A guided air cylinder pushes its tool through one plate that ties three rods together. Design that plate. Datum: the tool face and the stroke axis.

- Tool, lying flat on the face: four M5 screws on a 20 mm square; two centring sleeves, 5 mm across and 2.4 mm long, 28 mm apart on the line of the rods.
- Guide rods: 11.96 mm, 23 mm either side of the axis, ends 8 mm behind the tool face.
- Piston rod on the axis, end at the same depth: 7.96 mm, with flats 7 mm apart. It must find its own sideways place, then not turn under 2.5 Nm.
- Each rod end has an M5 thread; M5 × 10 socket head screws are supplied.
- The cylinder's block comes within 12 mm of the tool face.
- Loads: 29 N sideways with 0.45 Nm twist; 900 N end blows along the axis.
- Room: 75 × 40 mm. Yearly need: 10,000.

The plate must hold two rods square, let the third settle, and survive many tool changes. C45 steel gives durable M5 threads and a hard seat for the screws. It is milled from both faces of flat bar and nickel plated against rust.

At 10 mm thick it leaves 2 mm to the block. Counterbores 5.2 mm deep sink the 5 mm screw heads below the tool face. Recesses 2 mm deep take the rods from behind, so 2.8 mm of steel stays under each head and the screws reach 7.2 mm into the rods.

The guide recesses are round, 12 mm, and locate their rods. The middle one is a slot 7.2 × 12 mm: the flats have 0.2 mm of float across it and freedom along it, yet cannot turn.

The sleeve seats are 1.3 mm deep, just over half a sleeve, so the tool still seats flat. A 3 mm hole below each lets a hook pull the sleeve out. The outline is 65 × 30 mm.

The model, in CadQuery:

```python
"""Yoke. The tool face is z = 0; the rods enter from +z."""

from math import radians, tan
import cadquery as cq

GUIDE_PITCH = 46
M4 = 4
M5 = 5
CLEARANCE = {M4: 4.5, M5: 5.5}
DRILL_POINT = 140
LEAD_IN = 0.3
EDGE = 0.2
YOKE_W, YOKE_H, YOKE_T, YOKE_CORNER = 65, 30, 10, 1
YOKE_CBORE_D, YOKE_CBORE_L = 9.5, 5.2  # for ISO 4762 M5
TOOL_SQUARE = 20  # four M5 for the tool
CENTRING_PITCH, CENTRING_D = 28, 5  # 5 H7 for the tool's centring sleeves
CENTRING_L = 1.3  # half of a ZBH-5 sleeve, 5 x 2.4, and 0.1 so that the tool seats
CENTRING_DRILL_D, CENTRING_DRILL_L = 3, 4.6  # lets a hook under the sleeve
ROD_RECESS_L = 2
ROD_FLOAT, ROD_SLOT_L = 0.2, 12  # the piston rod's flats float in a slot that keeps it from turning
GUIDE_D = 12
FLATS_AF = 7
ROD_SLOT_W = FLATS_AF + ROD_FLOAT


def point_length(d):
    return d / 2 / tan(radians(DRILL_POINT / 2))


centring_hole = (
    cq.Workplane("XZ")
    .polyline([
        (0, 0),
        (CENTRING_D / 2 + EDGE, 0),
        (CENTRING_D / 2, EDGE),
        (CENTRING_D / 2, CENTRING_L),
        (CENTRING_DRILL_D / 2, CENTRING_L),
        (CENTRING_DRILL_D / 2, CENTRING_DRILL_L),
        (0, CENTRING_DRILL_L + point_length(CENTRING_DRILL_D)),
    ])
    .close()
    .revolve(360, (0, 0), (0, 1))
)

yoke = (
    cq.Workplane("XY")
    .box(YOKE_W, YOKE_H, YOKE_T, centered=(True, True, False))
    .edges("|Z").chamfer(YOKE_CORNER)
    .faces("<Z or >Z").edges().chamfer(EDGE)
)

# screw and tool holes, from the tool face
yoke = (
    yoke.faces("<Z").workplane(origin=(0, 0, 0))
    .rarray(GUIDE_PITCH / 2, 1, 3, 1)
    .cboreHole(CLEARANCE[M5], YOKE_CBORE_D, YOKE_CBORE_L)
    .faces("<Z").workplane(origin=(0, 0, 0))
    .rarray(TOOL_SQUARE, TOOL_SQUARE, 2, 2)
    .hole(M5)
)

# rod slot and guide recesses, from the back
yoke = (
    yoke.faces(">Z").workplane(origin=(0, 0, YOKE_T))
    .slot2D(ROD_SLOT_L, ROD_SLOT_W, 90)
    .cutBlind(-ROD_RECESS_L)
    .faces(">Z").workplane(origin=(0, 0, YOKE_T))
    .rarray(GUIDE_PITCH, 1, 2, 1)
    .circle(GUIDE_D / 2)
    .cutBlind(-ROD_RECESS_L)
)

# lead-in on every mouth, inside the outline of both faces
inside = cq.selectors.BoxSelector(
    (-YOKE_W / 2 + YOKE_CORNER, -YOKE_H / 2 + YOKE_CORNER, -1),
    (YOKE_W / 2 - YOKE_CORNER, YOKE_H / 2 - YOKE_CORNER, YOKE_T + 1),
)
yoke = yoke.faces("<Z or >Z").edges(inside).chamfer(LEAD_IN)

for x in (-CENTRING_PITCH / 2, CENTRING_PITCH / 2):
    yoke = yoke.cut(centring_hole.translate((x, 0, 0)))

result = yoke
```
